Cables in a robot's base must be tied on both sides of an upright motor, so that waist movement does not pull on their plugs. We need 1,600 brackets a year, two per robot.

Positions are from the waist axis, x to the side and y to the rear. The other side is the mirror image.
- Two cast lugs face down at one level, with M3 threads at (53, 15) and (47, 102).
- The motor is 40 mm square, centred at (0, 61). The side wall is at x = 63.
- Bundles run along y: one of 13 mm, or smaller ones of 2 to 8 mm side by side, above or below the bracket.
- On one side only, a Ø20 grease cup stands on top at (40.1, 28.1), held by an M3 screw from below.
- Indoors, with some grease. Sheet metal cannot be bent here.

The bracket bridges two lugs and carries only cables and a small cup, so a flat strip is enough. I laser-cut it from 2 mm mild steel and zinc it against rust.

It is 26 mm wide, from x = 34 to 60. That clears the motor by 14 mm and the wall by 3 mm. Turned over, the same piece fits the other side. Both therefore have the cup's 3.4 mm hole, though only one uses it.

Three rows of three slots, each 3 x 6 mm, take the cable ties. A tie through the two outer slots, 17 mm apart, holds the 13 mm bundle in the middle. Neighbouring slots, 8.5 mm apart, make two lanes for thinner cables. The rows at y = 44, 64 and 84 start behind the cup, whose edge is at y = 38.

The model, in FreeCAD:

```python
"""Harness bracket."""

import math

import FreeCAD as App
import Part
from FreeCAD import Vector


def polar(radius, angle):
    return radius * math.cos(math.radians(angle)), radius * math.sin(math.radians(angle))


CLEAR = {3: 3.4}
HOLLOW_20_BODY_D = 74
RELIEF_ANGLE, RELIEF_LENGTH = 35, 12  # surplus grease leaves J1 by a relief valve, away from belt and board, and drops into a cup
DRIP_AT = polar(HOLLOW_20_BODY_D / 2 + RELIEF_LENGTH, RELIEF_ANGLE)
SHEET_T = 2
BRACKET_SCREWS = [(53, 15), (47, 102)]
BRACKET_OUTLINE = [(37, 12, 3), (57, 12, 3), (57, 88, 3), (*BRACKET_SCREWS[1], 5), (37, 88, 3)]  # a strip on each side of the J1 motor
BRACKET_SLOTS, BRACKET_TIES = (38.5, 47, 55.5), (44, 64, 84)  # three rows of three tie slots
TIE_SLOT = (3, 6)


def spans(circles):
    """The directions, square to the tangents from each circle (u, v, radius) to the next, anticlockwise."""
    angles = []
    for (u0, v0, r0), (u1, v1, r1) in zip(circles, circles[1:] + circles[:1]):
        length = math.sqrt(math.hypot(u1 - u0, v1 - v0) ** 2 - (r0 - r1) ** 2)
        angles.append(math.atan2(v1 - v0, u1 - u0) - math.atan2(length, r0 - r1))
    return angles


def on_circle(circle, angle):
    u, v, r = circle
    return Vector(u + r * math.cos(angle), v + r * math.sin(angle), 0)


def slot(x, y, width, length):
    r, reach = width / 2, (length - width) / 2
    low_left, low_right = Vector(x - r, y - reach, 0), Vector(x + r, y - reach, 0)
    top_left, top_right = Vector(x - r, y + reach, 0), Vector(x + r, y + reach, 0)
    return Part.Face(Part.Wire([
        Part.LineSegment(low_right, top_right).toShape(),
        Part.Arc(top_right, Vector(x, y + length / 2, 0), top_left).toShape(),
        Part.LineSegment(top_left, low_left).toShape(),
        Part.Arc(low_left, Vector(x, y - length / 2, 0), low_right).toShape(),
    ]))


angles = spans(BRACKET_OUTLINE)
edges = []
for i, out in enumerate(angles):
    following = (i + 1) % len(angles)
    circle, onward = BRACKET_OUTLINE[following], angles[following]
    middle = out + (onward - out) % (2 * math.pi) / 2
    end = on_circle(circle, out)
    edges.append(Part.LineSegment(on_circle(BRACKET_OUTLINE[i], out), end).toShape())
    edges.append(Part.Arc(end, on_circle(circle, middle), on_circle(circle, onward)).toShape())

up = Vector(0, 0, SHEET_T)
blank = Part.Face(Part.Wire(edges)).extrude(up)
holes = [Part.makeCylinder(CLEAR[3] / 2, SHEET_T, Vector(x, y, 0)) for x, y in [*BRACKET_SCREWS, DRIP_AT]]
ties = [slot(x, y, *TIE_SLOT).extrude(up) for x in BRACKET_SLOTS for y in BRACKET_TIES]

result = blank.cut(holes + ties)
Part.show(result)
```
